A round bar, a stainless tube of 30 × 3 mm, runs 1.8 m from one support to the other along the floor of a stainless water tray. Sliding beams are clamped to it by hand. Design the support for one end of it. The bar's axis is 156 mm above the tray floor, and the support holds the bar's end permanently. The floor is 2 mm sheet and must stay watertight. Behind the support's bar face the tray's end wall is 60 mm away. An operator who shoves a locked beam puts up to 200 N along the bar, and one support may have to take all of it. It stands in running water all its life. We build six machines a year with two supports each, so twelve.

The push along the bar bends the stand between the floor and the bar. The bar is welded into a stand at each end and keeps both upright. I cut it from 5 mm 304 sheet and fold it once. The foot is 100 mm wide and 50 mm deep, which spreads the weld over the thin floor and stays 10 mm off the end wall.

200 N at about 150 mm is 30 N m. On a section 100 × 5 mm, with a modulus of 417 mm³, that makes 72 MPa. The 2 mm floor couldn't hold that moment alone: a strip as wide as the foot has a modulus of 67 mm³ and would see 450 MPa, against a yield of 210 MPa. But the floor gives a little, and the much stiffer bar takes over most of the moment. If the bar takes all of it, the plate sees 200 N × 141 mm = 28 N m just under the bar. It is 64 mm wide there, with a modulus of 267 mm³, so that makes 106 MPa, half the yield. The plate can therefore taper from 100 mm to 52 mm at the top, with 10 mm corners. The hole is 30.3 mm: the bar slides in easily and the gap is small enough to weld. Everything comes from one laser cut and one bend, and the stand is pickled after welding.

CAD program (CadQuery, mm):

```python
"""Bar stand."""

import cadquery as cq

TRAY_Z = 520
TRAY_T = 2
FLOOR_Z = TRAY_Z + TRAY_T
BAR_AT = (130, 678)
BAR_D = 30
STAND_T = 5
STAND_FOOT = (100, 50)


def folded(points, t, width):
    """A bent sheet, centred on x, from its L section in YZ. Inner radii are one thickness."""
    return (
        cq.Workplane("YZ")
        .polyline(points)
        .close()
        .extrude(width / 2, both=True)
        .edges("|X")
        .edges(cq.selectors.NearestToPointSelector((0, t, t)))
        .fillet(t)
        .edges("|X")
        .edges("<Y and <Z")
        .fillet(2 * t)
    )


def make_bar_stand():
    """Its foot lies toward +y."""
    high, (w, foot), knee = BAR_AT[1] - FLOOR_Z, STAND_FOOT, 4 * STAND_T
    t = STAND_T
    bend = folded([(0, knee), (0, 0), (foot, 0), (foot, t), (t, t), (t, knee)], t, w)
    plate = (
        cq.Workplane("XZ")
        .polyline([(w / 2, knee), (26, high + 26), (-26, high + 26), (-w / 2, knee)])
        .close()
        .extrude(-t)
        .edges("|Y")
        .edges(">Z")
        .fillet(10)
        .faces("<Y")
        .workplane(origin=(0, 0, high))
        .hole(BAR_D + 0.3)
    )
    return bend.union(plate)


result = make_bar_stand()
```
